- Shows the rating data and serial number of a servo motor for its whole life.
- Place: the painted aluminium housing's top face. The level part is 35 mm wide between rounded edges.
- Lengthwise, measured from the motor's mounting face, the housing starts at 11 mm and a cable hood's seal at 65 mm.
- The text needs a field of at least 28 x 38 mm.
- Surface up to about 100 °C, with dust and water spray. No load but wiping.
- 20,000 a year, printed separately.

A plate that only carries print needs no thickness or screws, and holes in the housing would need sealing. Self-adhesive polyester film, 0.2 mm thick, takes the print and stands 100 °C.

It is 31 x 42 mm. That holds the 28 x 38 mm field with a margin, and leaves 2 mm on each side before the face rounds off, so no edge hangs over a curve and lifts. Centred 34 mm behind the mounting face, it runs from 13 to 55 mm and stays clear of the housing's front joint and the hood's seal.

The corners have a 1 mm radius, because sharp ones peel first when wiped. A steel-rule die cuts the outline in one stroke.

The part in FreeCAD (millimetres):

```python
"""Nameplate: x across the motor, y along it; the origin is the middle of the glued face, 34 mm behind the mounting face."""

import FreeCAD as App
import Part
from FreeCAD import Vector

LABEL_T = 0.2
NAMEPLATE_W = 31
NAMEPLATE_L = 42
CORNER_R = 1

label = Part.makeBox(NAMEPLATE_W, NAMEPLATE_L, LABEL_T, Vector(-NAMEPLATE_W / 2, -NAMEPLATE_L / 2, 0))
upright_edges = [e for e in label.Edges if abs(e.BoundBox.ZLength - LABEL_T) < 0.01]
label = label.makeFillet(CORNER_R, upright_edges)

result = label
Part.show(result)
```
